We need the long side wall of a shallow tub under a benchtop rinsing machine. The tub catches leaks, and its walls carry the deck above.

Datum: the tub's underside and its lengthwise middle plane.
- The floor is a polypropylene board 9.53 mm thick, flush with the underside. Its long edge lies 131.97 mm from the middle plane.
- Your wall's outer face lies at 139.5 mm.
- The polypropylene end walls have inner faces 463.94 mm apart.
- The polypropylene deck's underside is 133 mm up.
- End walls and deck will be grooved 2 mm deep to suit your wall's thickness.

Load: if the 50 kg machine is lifted by its deck, each side takes up to 250 N. Deionized water may stand in the tub, and every joint must be watertight. We make 600 walls a year.

The neighbours are polypropylene and the joints must hold water, so the wall is polypropylene too and is hot-gas welded all round. I use the same 9.53 mm sheet as the floor.

The board is 467.94 mm long and 135 mm high. That is the space between end walls and deck plus 2 mm for each groove it enters. The grooves hold it in place while it is welded.

With its outer face at 139.5 mm, a 9.53 mm wall overlaps the floor's edge by 2 mm. A groove 2 mm deep and 9.63 mm high, open at the wall's lower edge, takes the floor with 0.1 mm of play above it.

Lifting puts 250 N on a section of 464 x 9.53 mm, less than 0.1 MPa. Strength doesn't set the thickness; room for the groove and for sound welds does.

The sheet is routed inside up, so outline and groove come from one set-up.

The part in CadQuery (millimetres):

```python
"""Pedestal side, drawn lying on its inner face.

x runs along the wall from mid-length, y up from the tub's underside, and z outward
from the inner face, which stands 129.97 mm from the tub's middle plane.
"""

import cadquery as cq

BOARD = 9.53
REBATE, REBATE_PLAY = 2, 0.1  # rebates locate the panels for welding
SKIRT_Z = 133
PED_FRONT = 36
PED_BACK = 519
PED_D = PED_BACK - PED_FRONT
WALL_H = SKIRT_Z + REBATE
FLOOR_D = PED_D - 2 * (BOARD - REBATE)

wall = (
    cq.Workplane("XY")
    .center(0, WALL_H / 2)
    .rect(FLOOR_D, WALL_H)
    .extrude(BOARD)
)
rebate = (
    cq.Workplane("XY")
    .center(0, BOARD / 2)
    .rect(FLOOR_D, BOARD + 2 * REBATE_PLAY)
    .extrude(REBATE)
)

result = wall.cut(rebate)
```
